The rider of a floor scrubber stands on a hollow plastic step. Inside it we need a part that carries the 100 kg and passes them to the chassis; 150 a year.

It goes in from below through an opening of 560 × 264 mm with 60 mm corners. From that opening's centre, x left and y rearward: two steel bars under the part, at x ±228 and y -110 to 95, bear the load. The step's 8 mm skin lies on top and takes M5 screws at (±240, -70) and (±240, 30). A pedal needs M5 screws at (-142, -90) and (-38, -90) and a cable way at (-90, -90). M6 lift stops screw in from below at (±258, 85), inside springs that lift the empty step. The part also presses rubber buffers at (±258, 40) and a switch at (258, -25). Water can get in.

The plate is a beam on two bars 456 mm apart. With 1 kN on one heel in the middle the moment is 114 N·m. At 9.53 mm thick, half of the 260 mm width alone would see 58 MPa, far below what 6061-T6 bears. Steel as thick would weigh almost three times as much, and springs have to lift this step when it is empty.

It is a flat laser-cut piece of 556 × 260 mm with 58 mm corners, so it passes the opening with 2 mm to spare all round. Anodising deals with the damp.

The thickness also gives every screw its thread directly: six M5 for skin and pedal, two M6 for the lift stops. So no nuts are needed inside a closed step. A 12 mm hole passes the pedal's cable. Buffers and switch need only the flat underside.

The model, in build123d:

```python
"""Tread plate.

x is left, y rearward, z up from the floor; the opening's centre lies at x 0, y 120."""

from build123d import *

T10 = 9.53
T6 = 6.35
SIDES = (1, -1)  # left, right
FAR = 2000  # past the whole machine
STEP_TOP = 241
STEP_Z = STEP_TOP - T6
TREAD_Y, TREAD_WINDOW, UP_STOP = 120, (560, 264, 60), 35  # a plate lies inside the moulding, under its treads
TREAD_Z, TREAD_SCREWS = STEP_Z + UP_STOP, [(s * 240, y) for s in SIDES for y in (50, 150)]
SPRINGS = [(s * 258, 205) for s in SIDES]
PEDAL_XY = (-90, 30)
PEDAL_SCREWS = [(PEDAL_XY[0] + u, PEDAL_XY[1]) for u in (-52, 52)]


def holes(points, diameter, plane=Plane.XY, start=-FAR, end=FAR):
    """Cuts round holes, square to the plane, in the part in hand."""
    add([Solid.make_cylinder(diameter / 2, end - start, Plane(plane.from_local_coords((*p, start)), x_dir=plane.x_dir, z_dir=plane.z_dir)) for p in points], mode=Mode.SUBTRACT)


width, length, radius = TREAD_WINDOW
with BuildPart() as plate:
    with BuildSketch(Plane((0, TREAD_Y, TREAD_Z))):
        RectangleRounded(width - 4, length - 4, radius - 2)
    extrude(amount=T10)
    holes(TREAD_SCREWS + PEDAL_SCREWS, 5)
    holes(SPRINGS, 6)
    holes([PEDAL_XY], 12)

result = plate.part
```
